The lid of a benchtop shaker needs its front and side walls. They continue the chamber below, whose outside is x = ±142, y = −100 to 120, with 38 mm round front corners; z = 0 is the lid's lower edge. Above lies a roof of 1.5 mm sheet. Its outer face rises at 40° from z = 51 at the front to z = 102, runs level to the rear, and comes down there to z = 0 with its outside at y = 120. Its bends have an outside radius of 20 mm at the top of the slope and 8 mm at the rear. A latch keeper sits on the front, held from inside by two M3 screws at x = ±4, z = 12.3. The user lifts the lid by its front edge with about 23 N, and the latch is worked with up to 30 N. Make it for 300 lids a year, to be wiped with ethanol.

The walls must meet a sloping roof round two curved corners without gaps that a weld can't fill. I make them as one strip of 1.5 mm DC01, laser cut flat and then bent to 38 mm outside radius, so front and sides have no joint between them.

The upper edge follows the underside of the roof. It stands at about 50 mm along the front, climbs through each corner to about 81 mm, and then follows the slope and the level part along the sides. A laser cuts the edge square to the sheet, so round the corners it is kept just under the roof's lower face; the small wedge left is closed by the weld and ground.

The sides end at y = 118.5, inside the roof's rear wall. Two 3.4 mm holes take the keeper's screws. Powder coating follows welding.

A plain front would give no hold for lifting the lid: it stands flush with the chamber, and the seam between them is only 1.5 mm, where fingertips need a ledge of about 15 mm. So an angle of 1.5 mm sheet, 60 mm long with 15 mm legs, is welded to the front from x = 30 to 90, beside the latch, with its lower leg pointing forward at z = 0 and its free corners rounded to 5 mm. The weld runs all round the upright leg, so that nothing creeps behind it, and fills the groove under the bend.

The part in FreeCAD (millimetres):

```python
"""Lid skirt. Its upper edge is cut square, and runs just under the bevel round the corners."""

import FreeCAD as App
import Part
from FreeCAD import Vector
from math import copysign, cos, radians, sin, tan

T = 1.5
FOOT_H, BASE_T = 4, 10
FLOOR = FOOT_H + BASE_T
HEIGHT = 326
TOP_W = 284
RAISE = 15
FRONT, BACK, CORNER_R = -100, 120, 38
CHAMBER_Z, CHAMBER_H, SEAM = FLOOR + HEIGHT + RAISE, 70, 1.5
LID_Z, LID_H, BEVEL_Z, BEVEL = CHAMBER_Z + CHAMBER_H + SEAM, 102, 51, 40
KEEPER_SCREWS = [(-4, 13.3), (4, 13.3)]
LEDGE, LEDGE_X, LEDGE_R = 15, (30, 90), 5  # the angle to lift by: its legs, its ends beside the latch, its free corners
LATCH_Z = CHAMBER_Z + CHAMBER_H + 0.5
Z = Vector(0, 0, 1)
LID_LINE = [(FRONT, BEVEL_Z), (FRONT + (LID_H - BEVEL_Z) / tan(radians(BEVEL)), LID_H, 20), (BACK, LID_H, 8), (BACK, 0)]
INNER = TOP_W / 2 - T


def inset(line, t=T):
    """A line of corners, moved t to its right."""
    points = [Vector(c[0], c[1], 0) for c in line]
    ways = [(b - a).normalize() for a, b in zip(points, points[1:])]
    moved = []
    for p, c, a, b in zip(points, line, ways[:1] + ways, ways + ways[-1:]):
        q = p + (a + b).cross(Z) * (t / (1 + a.dot(b)))
        moved.append((q.x, q.y, *[r + t * copysign(1, a.cross(b).z) for r in c[2:]]))
    return moved


centre, tilt = Vector(TOP_W / 2 - CORNER_R, FRONT + CORNER_R, 0), radians(BEVEL)


def edge(angle):
    s = sin(radians(angle))
    return BEVEL_Z + (CORNER_R * (1 - s) + T * sin(tilt) * s**2) * tan(tilt) - T / cos(tilt)


corner = Part.makeCylinder(CORNER_R, LID_H, centre).cut(Part.makeCylinder(CORNER_R - T, LID_H, centre))
corner = corner.common(Part.makeBox(50, 50, LID_H, centre - Vector(0, 50, 0)))
sections = []
for angle in range(-15, 106, 15):
    out = Vector(cos(radians(angle)), -sin(radians(angle)), 0)
    low = centre + Z * edge(angle)
    a, b = low + out * (CORNER_R - 5), low + out * (CORNER_R + 5)
    sections.append(Part.makePolygon([a, b, b + Z * LID_H, a + Z * LID_H, a]))
corner = corner.cut(Part.makeLoft(sections, True, False, False, 8))

corners = [(centre.y, 0), (centre.y, edge(0))] + inset(LID_LINE)[1:]
outline = Part.makePolygon([Vector(INNER, c[0], c[1]) for c in corners + corners[:1]])
side = Part.Face(outline).extrude(Vector(T, 0, 0))
for y, z, r in [c for c in corners if c[2:]]:
    middle = Vector(INNER + T / 2, y, z)
    side = side.makeFillet(r, [e for e in side.Edges if (e.CenterOfMass - middle).Length < 0.01])

front = Part.makeBox(centre.x, T, edge(90), Vector(0, FRONT, 0))

half = corner.multiFuse([side, front])
# The ledge is a bent angle; the weld fills the groove under its bend, so its heel is square
legs = [(FRONT, 0), (FRONT, LEDGE), (FRONT - T, LEDGE), (FRONT - T, T), (FRONT - LEDGE, T), (FRONT - LEDGE, 0)]
section = Part.makePolygon([Vector(LEDGE_X[0], y, z) for y, z in legs + legs[:1]])
ledge = Part.Face(section).extrude(Vector(LEDGE_X[1] - LEDGE_X[0], 0, 0))
bend = Vector(sum(LEDGE_X) / 2, FRONT - T, T)
ledge = ledge.makeFillet(T, [e for e in ledge.Edges if (e.CenterOfMass - bend).Length < 0.01])
ledge = ledge.makeFillet(LEDGE_R, [e for e in ledge.Edges if e.Length < T + 0.01])

skirt = half.fuse(half.mirror(Vector(0, 0, 0), Vector(1, 0, 0))).fuse(ledge).removeSplitter()
for x, z in KEEPER_SCREWS:
    skirt = skirt.cut(Part.makeCylinder(3.4 / 2, T + 2, Vector(x, FRONT - 1, LATCH_Z - LID_Z + z), Vector(0, 1, 0)))

result = skirt
Part.show(result)
```
